The position encoders of a robot keep their count from a lithium cell behind the connector plate. A fitter must be able to change it from outside without pulling a plug, so the cell's holder comes out with its own closure. Positions are from the centre of the window in the plate.

- Window: 59 × 18.5 mm, in a steel plate 3 mm thick.
- The plate has M3 threads at (0, ±13).
- Holder: 57 × 16.7 mm, hung behind the window on two M3 × 6 screws at (±15, 0). They pass through 3 mm of holder and must not stick out in front.
- Neighbouring connectors leave 66 × 35 mm free, centred on the window.
- Indoors, IP20; the load is a hand's push.
- 600 a year.

This piece closes a window and carries the battery holder, so a flat plate does both. It is laser cut from 3 mm DC01 steel sheet and zinc plated.

The thickness comes from the holder's screws. They are 6 mm long and spend 3 mm in the holder, which leaves 3 mm of thread in the lid: six turns of M3, ending flush with the outer face. No nuts are needed in front, where they would stick out.

At 64 × 33 mm the lid overlaps the window by 2.5 mm at the ends and 7.25 mm along the sides, and stays inside the free 66 × 35 mm. The wide sides take the two Ø3.4 holes at (0, ±13), so two screws release lid, holder and cell together. The corners have a 6 mm radius.

The model, in CadQuery:

```python
"""Cell lid. Carries the cell's holder on its inner face."""

import cadquery as cq

CLEAR = {3: 3.4, 4: 4.5, 5: 5.5, 6: 6.6, 8: 9}
PANEL_T = 3


def both_sides(*points):
    return [(x, side * y) for x, y in points for side in (1, -1)]


CELL_SCREWS = [(-15, 0), (15, 0)]
CELL_LID = (64, 33)
CELL_LID_SCREWS = both_sides((0, 13))
LID_R = 6

lid = (
    cq.Workplane("XY")
    .box(*CELL_LID, PANEL_T, centered=(True, True, False))
    .edges("|Z")
    .fillet(LID_R)
    .faces(">Z")
    .workplane(origin=(0, 0, PANEL_T))
    .pushPoints(CELL_LID_SCREWS)
    .hole(CLEAR[3])
    .faces(">Z")
    .workplane(origin=(0, 0, PANEL_T))
    .pushPoints(CELL_SCREWS)
    .hole(3)
)

result = lid
```
